A thumb button on the back of a hand pipette throws off the tip by driving a sleeve down; it travels 7. Design button and link in one. Sizes in mm: heights from the sleeve's top edge at rest, depths behind the axis. That edge takes the push. The sleeve's notch, 5.1 wide with its floor at depth 12.6, has a latch tooth 1.8 wide, ramped above, reaching depth 15.7 and catching at -7; it must unlatch for cleaning while the button is held. The handle's channel ends at -10.5, where it is 14 wide at depth 11, 9 at 16.2. By 3.5 it narrows to 13.7 at depth 11 and 8.7 at 16.1; there it steps out by 0.3 and then widens evenly, to 16.4 at depth 11 and 10.4 at 17.1 by 88, and its back is open above that. Inside it, a lug 6.6 wide reaches depth 14.3; its top, at 49, must end the travel. On it, at depth 12.7, stands a 3.2 spring, reaching 77 with 2.9 N. The thumb presses near 105. The tip needs 17 N; allow 30 N on the button. Ethanol wipes, 15 to 40 °C, 100,000 a year.

The button's 7 mm of travel is all the sleeve needs, so a straight pusher joins them without gearing. It is a trough with a 1.1 mm wall that follows the handle's back and opens toward the axis. The lug and the spring fit inside it, and the mould needs no slides. Acetal is chosen because the part slides along the handle.

A cross rib at 77 mm seats the spring. Two long ribs, 4 mm apart, guide it and end at 56 mm, so they meet the lug after exactly 7 mm.

At the bottom a tongue 4.6 mm wide enters the sleeve's notch, and its eye drops over the tooth. The pusher's shoulders stand 0.25 mm above the sleeve's edge, which gives the latch room to close. With the button held down, the tongue reaches 5.5 mm out of the handle and can be prised off.

The button narrows from 18.7 to 11.6 mm and stands out to 26.6 mm behind the axis. It is cored to walls of 1.2 to 1.5 mm, and a 0.55 mm radius blends its underside into the pusher.

The part in CadQuery (millimetres):

```python
"""Ejector. Z runs up the pipette, with the sleeve's top edge at rest at z = 94 (FLANGE_Z); depth behind the axis is -X."""

from math import radians, sqrt, tan
import cadquery as cq

DRAFT = 0.55
EJECT = 7
WALL = 1.5
FRONT_R, BACK_X = 11.8, 17.7  # at the foot
FACET_X, SIDE_ANGLE, CORNER_R = (3.8, -5.8), 26, 2.5
SEAM_X = -11
FLANGE_Z = 94
RIM_X, PAD_Z, PAD_X, PAD_W = -11.3, 194.6, -26.6, (18.7, 11.6)
PUSHER_WALL, PUSHER_INSET, PUSHER_TAPER, PUSHER_FILLET = 1.1, WALL + 0.55, 0.7, 0.55
NOTCH_W = 5.1
LATCH_Z = 87
TOOTH_W = 1.8
TONGUE_END_Z = LATCH_Z - 2
TONGUE_X = PUSHER_INSET + PUSHER_WALL - BACK_X
TONGUE_Z = FLANGE_Z + 0.25  # the pusher's shoulder leaves the latch room to close
LUG_Z = 143
PUSHER_SEAT_Z = 171


def rounded(wire, radius, where):
    """The flat wire with the corners that pass the test rounded."""
    return wire.fillet2D(radius, [v for v in wire.Vertices() if where(v)])


def behind_rim(body):
    """The part of the body behind the rim's plane."""
    return body.intersect(cq.Workplane("YZ", origin=(RIM_X, 0, 150)).rect(40, 200).extrude(-40))


def handle_back(z, inset, flare=0):
    """The back of the handle's outline, drawn at z: sloping flanks, flat back."""
    shift = inset - flare
    w, back = sqrt(FRONT_R**2 - FACET_X[0] ** 2) - shift, BACK_X - shift
    rear = FACET_X[1] + shift * tan(radians(SIDE_ANGLE / 2))
    flank = w - (rear + back) * tan(radians(SIDE_ANGLE))
    points = [(rear, w), (-back, flank), (-back, -flank), (rear, -w)]
    outline = cq.Wire.makePolygon([cq.Vector(x, y, z) for x, y in points], close=True)
    return rounded(outline, max(CORNER_R - inset, 0.6) + flare, lambda v: v.X < 0.01 - back)


def pusher_body(inset):
    """The pusher follows the inside of the handle's back; below the sleeve's top edge only its tongue is left."""
    low, high = TONGUE_END_Z, PAD_Z + 1.5
    flare = (high - low) * tan(radians(PUSHER_TAPER))
    sections = [handle_back(low, inset), handle_back(high, inset, flare)]
    return cq.Workplane(obj=cq.Solid.makeLoft(sections, True))


def pad(inset=0):
    root, tip = (w / 2 - inset for w in PAD_W)
    return (
        cq.Workplane("XY", origin=(0, 0, PAD_Z - 1))
        .polyline([(SEAM_X, -root), (SEAM_X, root), (PAD_X + inset, tip), (PAD_X + inset, -tip)])
        .close()
        .extrude(8)
        .edges("|Z and <X")
        .fillet(4.5 - inset)
    )


def seat_and_ribs():
    """Seat of the spring, and the two ribs that guide it and end the travel; their ends are a funnel."""
    end = LUG_Z + EJECT
    side = [
        (PUSHER_SEAT_Z + 1.2, 8),
        (PUSHER_SEAT_Z, 8),
        (PUSHER_SEAT_Z, 3.1),
        (end, 3.1),
        (end, 2.3),
        (end + 2, 2),
        (PUSHER_SEAT_Z, 2),
    ]
    points = side + [(z, -y) for z, y in reversed(side)]
    ribs = cq.Wire.makePolygon([cq.Vector(z, y, 0) for z, y in points], close=True)
    ribs = rounded(ribs, PUSHER_FILLET + 0.05, lambda v: abs(v.Y) < 4 and v.X > end + 3)
    ribs = rounded(ribs, 0.2, lambda v: v.X < end + 3)
    # the draft thickens them towards the pusher's back
    base = ribs.offset2D(5 * tan(radians(DRAFT)), "intersection")[0].moved(cq.Location(cq.Vector(0, 0, 5)))
    plane = cq.Plane((RIM_X, 0, 0), (0, 0, 1), (-1, 0, 0))
    return cq.Workplane(obj=cq.Solid.makeLoft([ribs, base], True).moved(plane.location))


def ejector_room():
    """The trough of the pusher and the coring of the button, with all their corners rounded."""
    coring = (
        cq.Workplane("XZ")
        .polyline([(SEAM_X, PAD_Z + 1.2), (SEAM_X, PAD_Z + 3.9), (PAD_X, PAD_Z + 2.4), (PAD_X, PAD_Z + 1.5)])
        .close()
        .extrude(10, both=True)
        .intersect(pad(1.3))
    )
    for face in (">Z", "<Z"):
        coring = coring.faces(face).edges().filter(lambda e: e.Center().x < RIM_X).fillet(PUSHER_FILLET)

    room = behind_rim(pusher_body(PUSHER_INSET + PUSHER_WALL)).cut(seat_and_ribs())

    def at_wall(edge):
        """Whether the seat or a rib meets the trough's back or flanks in this edge."""
        c = edge.Center()
        at_back = c.x < RIM_X - 3
        at_flank = c.x < RIM_X - 0.1 and abs(c.y) > 4.5
        return LUG_Z + EJECT - 1 < c.z < PUSHER_SEAT_Z + 2 and (at_back or at_flank)

    return room.edges().filter(at_wall).fillet(PUSHER_FILLET).union(coring)


# button
ejector = pad().intersect(
    cq.Workplane("XZ")
    .polyline([(0, PAD_Z - 0.2), (0, PAD_Z + 6.6), (PAD_X - 1, PAD_Z + 3.5), (PAD_X - 1, PAD_Z + 0.3)])
    .close()
    .extrude(12, both=True)
)
for face, radius in ((">Z", 1.5), ("<Z", 0.6)):
    ejector = ejector.faces(face).edges().filter(lambda e: e.Center().x < RIM_X).fillet(radius)

# pusher, rounded into the button's underside
pusher = pusher_body(PUSHER_INSET)
ejector = behind_rim(ejector.union(pusher))
ejector = (
    ejector.edges()
    .filter(
        lambda e: e.Center().z > PAD_Z - 1
        and e.Center().x < RIM_X - 1
        and e.distance(pusher.val()) < 0.01
    )
    .fillet(PUSHER_FILLET)
)
ejector = ejector.cut(ejector_room())

# tongue with its eye; it stands clear of the handle, to be latched or prised off, while the button is pressed
half = NOTCH_W / 2 - 0.25
beside = (
    cq.Workplane("YZ")
    .polyline(
        [
            (half - 0.6, TONGUE_END_Z),
            (10, TONGUE_END_Z),
            (10, TONGUE_Z),
            (half, TONGUE_Z),
            (half, TONGUE_END_Z + 1.2),
        ]
    )
    .close()
    .extrude(-20)
)
eye = cq.Workplane("YZ").center(0, LATCH_Z + 2.25).rect(TOOTH_W + 0.3, 4.5).extrude(-20)
bevel = (  # its end is bevelled to the tooth's ramp
    cq.Workplane("XZ")
    .polyline(
        [
            (TONGUE_X - 0.5, TONGUE_END_Z),
            (TONGUE_X + 0.5, TONGUE_END_Z),
            (TONGUE_X + 0.5, TONGUE_END_Z + 2),
        ]
    )
    .close()
    .extrude(half, both=True)
)
ejector = ejector.cut(beside).cut(beside.mirror("XZ")).cut(eye).cut(bevel)

result = ejector
```
